A 68 g toy aircraft stands on four of these, so we need 200,000 a year. Take as datum the underside of its centre plate, on the axis of a beam stub that sticks down through it.

The stub is a cross, 7.5 mm over its ribs, and ends 9.25 mm below the datum. Its 2.4 mm rib lies along the outward direction and tapers to 7.25 mm at the end. The leg must push on by hand, hold with roughly 15 to 30 N, come off again, and bear against the plate.

Other things hang 20.4 mm below the plate, and they must stay 10 mm clear of the floor because it takes off from carpet. A wider stance than the stubs themselves give is welcome. Worst load: a hard landing on one foot, 17 N upward.

The plate must stand at least 30.4 mm above the floor; this leg gives 33 mm. An upright socket, 18.5 mm tall, carries 18 mm of cross-section beam that leaves outward at 45 degrees. The foot lands about 10 mm outside the stub's axis. The toe is chamfered so that it lies flat on the floor.

I mould it in ABS on its side, with one slide for the socket. The socket is an octagon in a sleeve 10 mm across flats. Two pads, 7.35 mm apart, grip the stub's 2.4 mm rib, and the wall, 1.1 mm just below the lead-in, flexes oval round it.

The socket is 9.5 mm deep. Below it the same slide cores the knee for another 7.5 mm; without that, the knee would be a lump 10 mm thick that sinks as it cools.

In the hard landing, 17 N x 10 mm = 170 N mm on a section modulus of 25 mm³ gives 7 MPa in the beam. ABS yields near 40 MPa.

The part in CadQuery (millimetres):

```python
"""Leg. z = 0 is the face under the plate."""

import math
import cadquery as cq

BEAM = 7.5  # over the ribs of every beam
PLAY = 0.1  # just below its lead-in, the socket is three times this wider than the beam
SLEEVE, SLEEVE_R = 10, 1.5  # across the flats round a socket, and the radius of its corners
CLUTCH, CLUTCH_W = 0.15, 2  # interference and width of the pads: 15 to 30 N to push on or pull off, under 1% of strain in the wall
SLEEVE_SOCKET = BEAM + 3 * PLAY
RIB_FLANK, RIB_RAMP = 30, 1.25  # of the pads
SPINE, SIDE_RIB, RIB_TAPER, RIB_ROOT_R = 2.4, 3.0, 0.05, 0.8  # the two ribs of a beam's cross
HOLE, HOLE_PITCH = 1.4, 3
LEAD_IN = 0.5
DRAFT = 0.5
LEG_SOCKET_H = 18.5
LEG_BORE_H, LEG_CORE_H, LEG_CORE = 9.5, 7.5, (7.3, 7)  # the socket, and the cored knee under it
LEG_L, LEG_ANGLE, LEG_TOE, LEG_HOLES = 18, 45, 1.3, 5
LEG_SOCKET_HOLES = (6, 12)


def octagon(flats, z=0):
    radius = flats / 2 / math.cos(math.radians(22.5))
    angles = [math.radians(22.5 + 45 * i) for i in range(8)]
    return (
        cq.Workplane("XY", origin=(0, 0, z))
        .polyline([(radius * math.cos(a), radius * math.sin(a)) for a in angles])
        .close()
    )


def seat_rib(tip, crest, top, foot, flank=RIB_FLANK):
    """A rib along Z that points at the axis, with a crest of that width; it has a ramp above top."""
    sunk = 2 * LEAD_IN
    root = crest / 2 + sunk * math.tan(math.radians(flank))
    steps = [(tip + LEAD_IN, top + RIB_RAMP), (tip, top), (tip, foot)]
    section = [(0, crest / 2), (0, -crest / 2), (sunk, -root), (sunk, root)]
    wires = [
        cq.Wire.makePolygon([cq.Vector(x + dx, y, z) for dx, y in section], close=True)
        for x, z in steps
    ]
    return cq.Workplane(obj=cq.Solid.makeLoft(wires, True))


def octagon_loft(steps):
    """Steps of size across the flats and height."""
    wires = [octagon(flats, z).val() for flats, z in steps]
    return cq.Workplane(obj=cq.Solid.makeLoft(wires, True))


def opening(depth):
    """How much a drafted bore widens over that depth."""
    return 2 * depth * math.tan(math.radians(DRAFT))


def socket_bore(depth):
    """The room for a beam in a sleeve, from z = 0 down, with a lead-in; the two pads bear on the tips of the beam's spine."""
    pad = seat_rib((BEAM - CLUTCH) / 2, CLUTCH_W, -RIB_RAMP, -depth)
    return (
        octagon_loft([(SLEEVE_SOCKET + LEAD_IN, 0), (SLEEVE_SOCKET, -LEAD_IN), (SLEEVE_SOCKET - opening(depth), -depth)])
        .cut(pad)
        .cut(pad.rotate((0, 0, 0), (0, 0, 1), 180))
    )


def side_holes(places, dense_side):
    """Drafted holes along Y at (x, z, number): the even ones go through, the odd ones are blind from one side."""
    grow = BEAM / 2 * math.tan(math.radians(2 * DRAFT))
    return [
        cq.Solid.makeCone(HOLE / 2 - grow, HOLE / 2 + grow, BEAM, cq.Vector(x, 0, z), cq.Vector(0, side, 0))
        for x, z, number in places
        for side in ((dense_side,) if number % 2 else (1, -1))
    ]


def beam(start, end):
    """The side ribs, which carry the holes, lie along x and taper for draft."""
    half, tip, root = BEAM / 2, SIDE_RIB / 2 - RIB_TAPER, SIDE_RIB / 2
    spine = SPINE / 2
    cross = [
        (half, -tip), (half, tip), (spine, root), (spine, half),
        (-spine, half), (-spine, root), (-half, tip), (-half, -tip),
        (-spine, -root), (-spine, -half), (spine, -half), (spine, -root),
    ]
    return (
        cq.Workplane("XY", origin=(0, 0, start))
        .polyline(cross)
        .close()
        .extrude(end - start)
        .edges("|Z")
        .filter(lambda edge: max(abs(edge.Center().x), abs(edge.Center().y)) < SIDE_RIB)
        .fillet(RIB_ROOT_R)
    )


def leg_bore():
    core = octagon_loft(zip(LEG_CORE, (-LEG_BORE_H, -LEG_BORE_H - LEG_CORE_H)))
    return socket_bore(LEG_BORE_H).union(core)


slope = math.radians(LEG_ANGLE)
knee = cq.Plane(origin=(0, 0, -LEG_SOCKET_H), xDir=(0, 1, 0), normal=(math.cos(slope), 0, -math.sin(slope)))

# the four outermost edges of the beam's end face are chamfered
shin = beam(-HOLE_PITCH, LEG_L).faces(">Z").edges("<X or >X or <Y or >Y").chamfer(LEG_TOE)

sleeve = (
    octagon(SLEEVE)
    .extrude(-LEG_SOCKET_H)
    .edges("|Z")
    .fillet(SLEEVE_R)
    .faces("<Z")
    .edges()
    .chamfer(LEG_TOE)
)

leg = sleeve.union(cq.Workplane(obj=shin.val().moved(cq.Location(knee)))).cut(leg_bore())

spots = [knee.toWorldCoords((0, 0, (k + 1) * HOLE_PITCH)) for k in range(LEG_HOLES)]
for hole in side_holes([(p.x, p.z, k) for k, p in enumerate(spots)] + [(0, -z, 0) for z in LEG_SOCKET_HOLES], 1):
    leg = leg.cut(cq.Workplane(obj=hole))

result = leg
```
